Each arm of our drone runs into a flat box and needs a second hold near its inner end, so that it can't pivot in the socket at the box's edge. Please design that hold.

Take the arm's axis as datum, with z up and y across. The tube is 40 to 40.15 mm in diameter and ends 7 mm inboard of the part's middle. The floor and lid are flat plates at z = -30 and +30. Both have M4 clearance holes at y = ±19, in line with the part's middle. There is free room to y = ±45 and 12 mm along the tube.

At full thrust the tube presses down with 1.3 kN. The tube slides in from outside after the part is fixed, and is then gripped with the lid still off. The box is dry inside. Quantity: 1,200 a year.

The force runs straight down into the floor, so the part is a flat ring standing on posts, 8 mm thick and milled from 6061-T6 bar.

The ring is 46 mm square outside with a 40.2 bore, which lets the largest tube slide in. At each corner a post 8 mm wide reaches the floor or lid, tapped M4 to 10 mm. Two posts share 1.3 kN over about 51 mm² each beside the thread: 13 MPa.

A 3.2 mm slit on one side lets the ring close. Its lugs reach out to y = 36, and an M4 screw at y = 31 draws them together from above, where a key fits while the lid is off. The upper lug is drilled clear and the lower one tapped, so there is no loose nut.

The part in OpenSCAD (millimetres):

```openscad
// Tube clamp. A slit ring that is screwed to floor and lid and pinched by a screw of its own

$fn = 96;
eps = 0.01;

ARM_D = 40;
// the seats take drawn tube at its upper limit, +0.15 and anodised; their slits draw the play shut
TUBE_PLAY = 0.2;
LEAD_IN = 0.5;
ARM_BORE = ARM_D + TUBE_PLAY;

// M4
TAP_DRILL = 3.3;
CLEAR = 4.5;
PITCH = 0.7;

BOX_H = 60;
CLAMP_T = 8;
CLAMP_SCREW_Y = 19;
CLAMP_SLIT = 3.2;
CLAMP_PINCH_Y = 31;
CLAMP_SEAT = 6;
CLAMP_LUG = 10;
COLLAR_D = 46;
LUG_BLEND = 4.5;
EDGE_R = 1;

r = COLLAR_D / 2;
top = BOX_H / 2;
post = CLAMP_SCREW_Y - 4;
lug = CLAMP_PINCH_Y + 5;

// Collar, four posts and the pinch lug, with y to the right and z up
module outline() {
    offset(r = EDGE_R) offset(delta = -EDGE_R)
        offset(r = -LUG_BLEND) offset(delta = LUG_BLEND)
            union() {
                square(COLLAR_D, center = true);
                for (y = [-r, post])
                    translate([y, -top]) square([r - post, BOX_H]);
                translate([0, -CLAMP_LUG]) square([lug, CLAMP_LUG + CLAMP_SEAT]);
            }
}

// A bore with a lead-in
module seat(d, depth) {
    rotate_extrude($fn = 240)
        polygon([
            [0, -eps], [d / 2 + LEAD_IN + eps, -eps], [d / 2, LEAD_IN],
            [d / 2, depth + eps], [0, depth + eps]
        ]);
}

function drill_depth(depth) = depth + 3 * PITCH;

// A blind thread, and the drilled hole that runs on under it
module tapped(size, depth) {
    core = TAP_DRILL / 2;
    end = drill_depth(depth);
    rotate_extrude()
        polygon([
            [0, -eps], [size / 2, -eps], [size / 2, depth],
            [core, depth], [core, end], [0, end + core * tan(31)]
        ]);
}

difference() {
    rotate([90, 0, 90])
        linear_extrude(CLAMP_T, center = true) outline();

    translate([CLAMP_T / 2, 0, 0]) rotate([0, -90, 0]) seat(ARM_BORE, CLAMP_T);

    // slit
    translate([-CLAMP_T, 0, -CLAMP_SLIT / 2]) cube([2 * CLAMP_T, 2 * lug, CLAMP_SLIT]);

    // pinch screw
    translate([0, CLAMP_PINCH_Y, 0]) cylinder(d = CLEAR, h = CLAMP_SEAT + eps);
    translate([0, CLAMP_PINCH_Y, -CLAMP_LUG - eps]) cylinder(d = 4, h = CLAMP_LUG + 2 * eps);

    // screws to floor and lid
    for (y = [-CLAMP_SCREW_Y, CLAMP_SCREW_Y], z = [-top, top])
        translate([0, y, z]) rotate([z < 0 ? 0 : 180, 0, 0]) tapped(4, 10);
}
```
